Two of these, 150 mm apart, carry a field robot's rear axle on a pin and limit its rocking to 5° either way. All sizes are from the pin's axis.

- Pin: 50 mm ground bar through both. A 170 mm disc with six M10 screws on a 125 mm circle keeps it in, from outside.
- Axle bushes: a 70 mm bronze flange runs on each hanger's inner face, and takes the axle's push along the pin. The lip of a rubber dust ring runs round it, 82 mm across.
- Post: 250 mm wide with 10 mm corner radii. Its foot is 85 mm above the axis, and the hanger lies flat on its face.
- Floor runners: 80 mm square, centred 165 mm to each side, undersides 160 mm up. The floor itself is 240 mm up.
- Axle stops: one horn each side, 15 mm wide, centred 231 mm out, its top 65 mm up with the axle level.
- Load on each hanger: 35 kN at the pin, up or down, 26 kN upward on one stop, and 6 kN outward along the pin when the rear wheels drive or brake.
- Mud and rain; 80 a year.

Most of the load lies in one plane, so a plate does the job: 12 mm S355, laser-cut and powder coated. A 90 mm circle round the bore stays bare on the inner face, where the bush's flange and the dust ring's lip run. The 6 kN along the pin bends the plate at the post's foot, 85 mm up: 510 N m on a section of 250 × 12 mm is 85 MPa. The wheels push at the ground, 850 mm below the pin, so the same 6 kN also forces one hanger up and the other down. Their middles are 162 mm apart, which makes it 31.5 kN each, and some 3 kN of weight brings it to 35 kN. At the pin 35 kN on 50 × 12 mm is 58 MPa. The stop is what needs the better steel: 26 kN on 15 × 12 mm is 144 MPa.

A 230 mm neck covers the flat of the post's face and runs 145 mm up it for the weld. Wings spread under the two floor runners, which back them up close to where the horns strike. The wings' lower edges lean by 5°, so a horn meets them flat at the end of its swing and not on a corner.

The 50.1 mm bore is finished after welding, in line with the other hanger's, because weld shrinkage would otherwise bind the pin. Six tapped M10 holes take the keeper's screws. Both hangers have them, so there is only one part to stock.

The part in CadQuery (millimetres):

```python
"""Rock hanger. x runs across the robot and z up from the ground, with the pin's axis at z = 850.
Its wings lie under the floor runners, and their lower edges lean to meet the horns flat."""

from math import cos, radians, sin
import cadquery as cq

ROCK_RANGE = 5
BORED_PLAY = 0.1
BEAM_Z = 850
POST = (250, 150, 5)
ROCK_PIN = 50
HANGER_T = 12
HORN = 65
KEEPER_PCD = 125
KEEPER_SCREWS = 6
TOW_LUG_X = 231
BASE = (80, 80, 3)
BOX_FLOOR = 1090


def rocked(x, z):
    """A point given from the pin's axis, turned by the rocking range."""
    a = radians(ROCK_RANGE)
    return x * cos(a) - z * sin(a), BEAM_Z + x * sin(a) + z * cos(a)


neck, shoulder = POST[0] / 2 - 2 * POST[2], BOX_FLOOR - BASE[1]
outer, inner = [rocked(TOW_LUG_X + reach, HORN) for reach in (25, -35)]
# (x, z) or (x, z, corner radius)
half = [
    (neck, BOX_FLOOR - 10),
    (neck, shoulder),
    (outer[0] - 30, shoulder),
    (outer[0], outer[1] + 35, 10),
    (*outer, 5),
    (*inner, 10),
    (175, 900, 20),
    (175, 820, 20),
    (70, 735, 30),
]
points = [point[:2] for point in half] + [(-point[0], point[1]) for point in half[::-1]]

hanger = cq.Workplane("XZ").polyline(points).close().extrude(HANGER_T / 2, both=True)
for x, z, radius in (point for point in half if len(point) == 3):
    for side in (x, -x):
        hanger = hanger.edges(cq.selectors.NearestToPointSelector((side, 0, z))).fillet(radius)

result = (
    hanger.faces("<Y")
    .workplane(origin=(0, 0, BEAM_Z))
    .hole(ROCK_PIN + BORED_PLAY)
    .polarArray(KEEPER_PCD / 2, 0, 360, KEEPER_SCREWS)
    .hole(10)
)
```
